Two sheet-metal pieces on a gantry carriage have to be joined at a fixed distance. One is the web of a cable duct, 3 mm thick and 70 wide. The other is a 4.8 mm plate, 78 wide, which holds the end of an energy chain and guides its hanging run. The two faces are parallel, upright and 84.4 mm apart, and they overlap for 239 mm of height. A screwdriver has to pass through 14 mm holes in both, 21 mm to one side of the duct's centre line, so keep that path open. When the carriage starts or stops, the chain pushes sideways with up to 100 N, about 140 mm from the duct. The two never have to come apart. We make 25 a year.

A single upright rib on the duct's centre line is the simplest spacer that leaves the screwdriver's path free. With a thickness of 4.76 mm, its face is 12 mm from the edge of that path.

Its height is the gap itself, 84.4 mm. Its length is 160 mm, which gives long welds on both sides and stays within the overlap. The sideways push bends it in its weak direction: 100 N × 140 mm = 14 N m on a section of 160 × 4.76² / 6 = 604 mm³, or 23 MPa. Mild steel S235 is ample.

The rib is a plain rectangle, so it is laser cut and then tumbled to take off the sharp edges. It needs no holes and no bends.

The model, in OpenSCAD:

```openscad
// Z guide rib.

$fn = 96;

GAUGE = 3.04;
BRACKET_T = 4.76;
THREE_EIGHTHS = 9.53;
RAM_BLOCK_H = 40;
DECK = 121;  // from the rail seats to the outer face of both carriage plates
TONGUE_T = 4;
CHAIN_PLAY = 0.2;
Z_TRAY_W = [-278, -230];
Z_CHAIN_THICK = 26;
Z_CHAIN_RADIUS = 63;
CHAIN_PAD_T = THREE_EIGHTHS;
Z_GUIDE_RIB_L = 160;

loop_reach = Z_CHAIN_RADIUS + Z_CHAIN_THICK / 2;
over_tray = loop_reach + CHAIN_PLAY + TONGUE_T;

DUCT_LEG = 178;
Z_CHAIN_W = Z_TRAY_W[0] + GAUGE + CHAIN_PAD_T + over_tray;
Z_GUIDE_W = Z_CHAIN_W + loop_reach;  // in w of the ram
DUCT_ACCESS_Z = DECK + RAM_BLOCK_H - (DUCT_LEG + GAUGE) - Z_GUIDE_W;
Z_GUIDE_RIB_H = DUCT_ACCESS_Z - BRACKET_T;
thickness = BRACKET_T;

linear_extrude(thickness)
    square([Z_GUIDE_RIB_L, Z_GUIDE_RIB_H], center = true);
```
